In a small air cylinder, the rod seal lies in an open 9 mm counterbore at the outer end of a turned cover, and something must keep it there. The part sits in a 12 mm bore, flat against that cover, with a 6 mm rod through its middle. A retaining ring with an inside diameter of 9.7 mm holds it from outside. The seal's dust lip, up to 6.7 mm across at its root, rises 0.3 mm through the middle.

At 1.2 MPa proof pressure the seal pushes with 42 N, and the whole cover with 102 N. The gripper works in dry indoor air, and 12,000 pieces a year are wanted.

A flat washer is enough, so it is pierced and blanked from DC01 strip in one stroke, which keeps bore and rim concentric, and then nickel plated against rust.

The bore is 6.8 mm: it clears the rod by 0.4 mm all round and lets the dust lip through, yet still overlaps the seal's heel. The outside is 11.8 mm, loose in the bore, because the washer locates nothing.

The thickness is 0.8 mm. The larger load passes straight through from the cover's rim to the retaining ring. Only the seal's 42 N bends the washer, on an arm of about 1.1 mm. The bending moment around the ring is 42 × 1.1 / 2π = 7.4 N mm on a section modulus of 0.27 mm³, or about 27 MPa, which is light for this steel.

The part in FreeCAD (millimetres):

```python
"""Seal cover."""

import FreeCAD as App
import Part
from FreeCAD import Vector

LOOSE = 0.2  # of seats that locate nothing
SEAT_D = 12
SEAL_COVER_D, SEAL_COVER_T = SEAT_D - LOOSE, 0.8  # closes the rod seal's open counterbore
COVER_BORE = 6.8
outside = SEAL_COVER_D
bore = COVER_BORE
height = SEAL_COVER_T

ring = Part.makeCylinder(outside / 2, height)
ring = ring.cut(Part.makeCylinder(bore / 2, height + 2, Vector(0, 0, -1)))

result = ring
Part.show(result)
```
